- Softens the upper end of a robot tool shaft's stroke.
- Datum: the lower end face of the nut that guides the shaft, Ø35.
- Shaft: Ø20, sliding through the nut. Nut and shaft turn together.
- Striker: a flat Ø36 collar on the shaft. At the top of its working stroke it stands 8 mm below the datum, and at least 2 mm must stay free there.
- Load: 750 N from a stalled drive. The part may be replaced after a harder hit.
- Indoors, with a trace of grease from the nut.
- 400 needed a year.

Grease rules out natural rubber, so I use NBR and cut a plain ring from 5 mm sheet. No mould is needed. Its shape doesn't hold it up, so it is glued to the nut's end face, which is first degreased with solvent, and a 0.5 mm shim round the shaft centres it while the glue sets.

At 5 mm it leaves 3 mm of free overtravel, so the collar never touches it in normal work. The outside matches the nut's Ø35, and the Ø21 bore leaves 0.5 mm round the shaft, so the rubber doesn't drag. The ring's area is 616 mm², and 750 N presses it with 750 / 616 = 1.2 MPa, which it can hold while the drive is stalled. Since collar and nut turn together, the faces meet without scrubbing.

CAD program (build123d, mm):

```python
"""Quill bumper. z = 0 is its lower face, 5 mm below the datum, which is the nut's end face."""

from collections import namedtuple
from build123d import *

Turned = namedtuple("Turned", "outside inside")  # rows of (diameter, from, to) along z
LEAD_IN = 0.5
STUB_D = 35
QUILL_BUMPER_H = 5
BUMPER_BORE = 21
QUILL_BUMPER = Turned([(STUB_D, 0, QUILL_BUMPER_H)], [(BUMPER_BORE, 0, QUILL_BUMPER_H)])


def stepped(rows, inside=False, lead_in=LEAD_IN):
    """(radius, z) along turned steps, with a lead-in on every corner that stands out."""
    way, points = -1 if inside else 1, []
    for k, (d, low, high) in enumerate(rows):
        ends = []
        for near in (k - 1, k + 1):
            step = way * (d - rows[near][0]) / 2 if 0 <= near < len(rows) else 99
            ends.append(max(0, min(lead_in, step / 2, (high - low) / 4)))
        r = d / 2
        points += [(r - way * ends[0], low), (r, low + ends[0])] if ends[0] else [(r, low)]
        points += [(r, high - ends[1]), (r - way * ends[1], high)] if ends[1] else [(r, high)]
    return points


def half_section(points):
    with BuildSketch(Plane.XZ) as section:
        with BuildLine():
            Polyline(*points, close=True)
        make_face()
    return section.sketch


def lathe_section(turned, lead_in=LEAD_IN):
    inside = stepped(turned.inside, True, lead_in) or [(0, turned.outside[0][1]), (0, turned.outside[-1][2])]
    return half_section(stepped(turned.outside, False, lead_in) + inside[::-1])


with BuildPart() as bumper:
    revolve(lathe_section(QUILL_BUMPER, 0), Axis.Z)

result = bumper.part
```
